A bought gear motor has to drive a building-set wheel, and their shafts don't match. This piece joins them; with two per car, 40,000 a year. Datum: tip of the motor shaft, outward positive. The shaft is 5.4 mm with flats 3.7 mm apart. The motor's holder has its outer face at -7.1 mm and must not be rubbed. The wheel's inner face belongs at +6.1 mm. The wheel is 4 mm thick, with a hole for a cross axle 4.8 mm over ribs 1.8 mm thick, and a 7.9 mm bush follows it on the same axle. A bolt head leaves 11 mm of radius free. The piece carries 0.08 N m when a child holds the wheel, and 23 N crosswise at the wheel's middle. It goes on and comes off by hand, under 30 N, yet must not slip off in use.

One end is a socket, the other a cross axle. The socket is 6.8 mm deep, all that the holder allows with 0.3 mm to spare, because depth steadies the wheel against the crosswise load. It has 0.1 mm of clearance, and the shaft's flats carry the torque.

Clearance alone would let it slide off. A rib 1 mm wide on each flat, near the socket's floor, grips the shaft by 0.08 mm. I estimate 25 N to push it on, to be tested.

The 10 mm body ends in a shoulder that seats the wheel. The axle runs 16 mm beyond it, past wheel and bush. At 0.08 N m it sees about 10 MPa of shear.

I mould it in acetal, which springs under the ribs and slides in the wheel's hole. A 3.2 mm core behind the socket thins the thick middle.

The part in build123d (millimetres):

```python
"""Adapter. Socket for the TT shaft, 5.4 with flats 3.7 apart, on a cross axle; x = 0 is the wheel's seat.

The shaft slides in to the socket's floor; its flats drive, and a short rib on each keeps the adapter on."""

import math
from build123d import *

STUD = 8
AXLE_D = 4.8
AXLE_RIB = 1.8
SLIP = 0.1  # the socket is this much larger than the shaft, across its round and its flats
LEAD_IN = 0.3
DRAFT = 0.7
SLOPE = math.tan(math.radians(DRAFT))
WHEEL_X = 46.5
WHEEL_T = 4
ADAPTER_D = 10
ADAPTER_CORE = 3.2  # cored out behind the socket
ADAPTER_AXLE = 2 * STUD
SOCKET_L = 6.8  # of the adapter
SOCKET_RIB = (1, 2, 1)  # width, crest and ramp of the rib on each flat
SOCKET_GRIP = 0.08  # of the ribs on the shaft: about 25 N to push
DRIVE_X = 2.5 * STUD
CASE_HALF = 9.4
SHAFT_D = 5.4
SHAFT_FLATS = 3.7
SHAFT_END = CASE_HALF + 9
UP = (Align.CENTER, Align.CENTER, Align.MIN)


def cross(more=0.0):
    """Section of the 4.8 mm cross axle."""
    with BuildSketch() as section:
        Rectangle(2 * AXLE_D, AXLE_RIB + more)
        Rectangle(AXLE_RIB + more, 2 * AXLE_D)
        fillet(section.vertices().sort_by_distance((0, 0, 0))[:4], 0.3)
        Circle((AXLE_D + more) / 2, mode=Mode.INTERSECT)
    return section.sketch


def flatted(diameter, flats):
    """A circle with two flats, above and below."""
    with BuildSketch() as section:
        Circle(diameter / 2)
        Rectangle(2 * diameter, flats, mode=Mode.INTERSECT)
    return section.sketch


def cored(diameter, depth):
    """The room of a drafted core pin: its mouth on z = 0, its nominal size at the far end."""
    with BuildPart() as room:
        Cone(diameter / 2 + depth * SLOPE, diameter / 2, depth, align=UP)
    return room.part


def cross_rod(start, end):
    """A length of cross axle along x, with both ends led in."""
    with BuildPart() as rod:
        with Locations(((start + end) / 2, 0, 0)):
            Cylinder(AXLE_D / 2 + 0.1, end - start, rotation=(0, 90, 0))
        chamfer(rod.edges().filter_by(GeomType.CIRCLE), 0.7)
        with BuildSketch(Plane.YZ.offset(start)):
            add(cross())
        extrude(amount=end - start, mode=Mode.INTERSECT)
    return rod.part


floor = DRIVE_X + SHAFT_END - WHEEL_X + WHEEL_T / 2
mouth, (wide, crest, ramp) = floor - SOCKET_L, SOCKET_RIB
low, high = (SHAFT_FLATS - SOCKET_GRIP) / 2, (SHAFT_FLATS + SLIP) / 2 + 0.05
with BuildPart() as adapter:
    with BuildSketch():
        Polygon((mouth, 0), (0, 0), (0, AXLE_D / 2 + 0.6), (-0.1, ADAPTER_D / 2 - 0.4), (-0.5, ADAPTER_D / 2), (mouth + 0.1, ADAPTER_D / 2), (mouth, AXLE_D / 2 + 0.8), align=None)
    revolve(axis=Axis.X)
    add(cross_rod(-1, ADAPTER_AXLE))
    with BuildSketch(Plane.YZ.offset(mouth)):
        add(flatted(SHAFT_D + SLIP, SHAFT_FLATS + SLIP))
    extrude(amount=SOCKET_L, mode=Mode.SUBTRACT)
    with Locations(Plane.YZ.offset(mouth)):
        add(cored(ADAPTER_CORE, -mouth - 2), mode=Mode.SUBTRACT)
    chamfer(adapter.faces().filter_by(Axis.X).sort_by(Axis.X)[0].inner_wires()[0].edges(), LEAD_IN)
    for side in (1, -1):
        with BuildSketch(Plane.XZ):
            Polygon((floor, side * low), (floor, side * high), (floor - crest - ramp, side * high), (floor - crest, side * low), align=None)
        extrude(amount=wide / 2, both=True)

result = adapter.part
```
